In the tilt drive of a toy turret, this pinion must carry 0.036 N m from a gear motor in both directions, yet slip below 0.06 N m when a child holds the barrel. It runs free on a 3 mm shaft between a driving hub, 7.6 mm across, and a spring 6 mm across that pushes it toward the hub with 12.8 N. Measured from the hub's face, which has four radial grooves 0.62 mm deep with 45° flanks, the spring's end lies at 5.5 mm and the driven sector (module 0.8, 81-tooth pitch, profile shift -0.3, 37.2 mm between centres) reaches to 3.6 mm; 100,000 a year.

The pinion has to be gear and clutch at once, so its end face carries four dogs that sit in the hub's grooves. They are 0.6 mm high, lie between radii of 1.9 and 3.8 mm, and have 45° flanks on both sides, so it slips alike in both directions. With a friction of 0.1 it starts to let go at 12.8 × 1.22 × 2.85 = 44.5 N mm, inside the window.

Twelve teeth of module 0.8 give 6.75:1. A profile shift of 0.3 thickens their roots and leaves 2.5 mm of material round the 3.16 mm bore. The toothed body is 5.5 mm long. When the dogs ride up, it moves 0.6 mm along the shaft and still meshes over 3 mm.

Acetal slides well on the steel shaft and under the spring. It is injection moulded in one piece, with teeth and dogs drawn along the axis.

CAD program (CadQuery, mm):

```python
"""Clutch pinion. Free on the shaft. The spring holds its dogs in the hub with 12.8 N, up to 0.044 N m (friction 0.1): 0.27 N m at the head."""

import math
import cadquery as cq

TIP_SHIFT = 0.3  # the tips grow with the profile shift up to this limit; here the teeth keep their full height
TURRET_MODULE = 0.8
TURRET_PINION = 12
TURRET_SHIFT = 0.3
DOG_RAMP = 45
DOGS = 4
DOG_H = 0.6
DOG_R = (1.9, 3.8)
CLUTCH_Z = (1, 3.5, 9)


def polar(radius, angle):
    return radius * math.cos(math.radians(angle)), radius * math.sin(math.radians(angle))


def teeth(module, count, shift=0.0):
    """Involute teeth at 20 degrees, the first on +x."""
    pitch, press, backlash = module * count / 2, math.radians(20), 0.1 * module
    base, tip, root = pitch * math.cos(press), pitch + module * (1 + min(shift, TIP_SHIFT)), pitch - module * (1.25 - shift)
    middle = base + 0.4 * (tip - base)

    def roll(r):
        return math.tan(math.acos(base / r)) - math.acos(base / r)

    def half(r):
        thickness = module * (math.pi / 2 + 2 * shift * math.tan(press)) - backlash
        return math.degrees(thickness / (2 * pitch) + roll(pitch) - roll(max(r, base)))

    profile = cq.Workplane("XY").moveTo(*polar(root, -half(root)))
    for k in range(count):
        angle = 360 * k / count
        right = [polar(r, angle - half(r)) for r in (root, base, middle, tip)]
        left = [polar(r, angle + half(r)) for r in (root, base, middle, tip)]
        if k:
            profile = profile.lineTo(*right[0])
        profile = (
            profile.lineTo(*right[1])
            .threePointArc(right[2], right[3])
            .lineTo(*left[3])
            .threePointArc(left[2], left[1])
            .lineTo(*left[0])
        )
    return profile.close()


def dog(z, r0, r1):
    """A radial ridge with ramped flanks, hanging from z."""
    foot = 0.3 + DOG_H / math.tan(math.radians(DOG_RAMP))
    half = [(0.3, z - DOG_H), (foot, z), (foot, z + 0.1)]
    return (
        cq.Workplane("YZ", origin=(r0, 0, 0))
        .polyline(half + [(-y, h) for y, h in half[::-1]])
        .close()
        .extrude(r1 - r0)
    )


pinion = teeth(TURRET_MODULE, TURRET_PINION, TURRET_SHIFT).extrude(CLUTCH_Z[2] - CLUTCH_Z[1])
for k in range(DOGS):
    pinion = pinion.union(dog(0, *DOG_R).rotate((0, 0, 0), (0, 0, 1), 360 * k / DOGS))
pinion = pinion.faces(">Z").workplane(origin=(0, 0, 0)).hole(2 * 1.58)

result = pinion
```
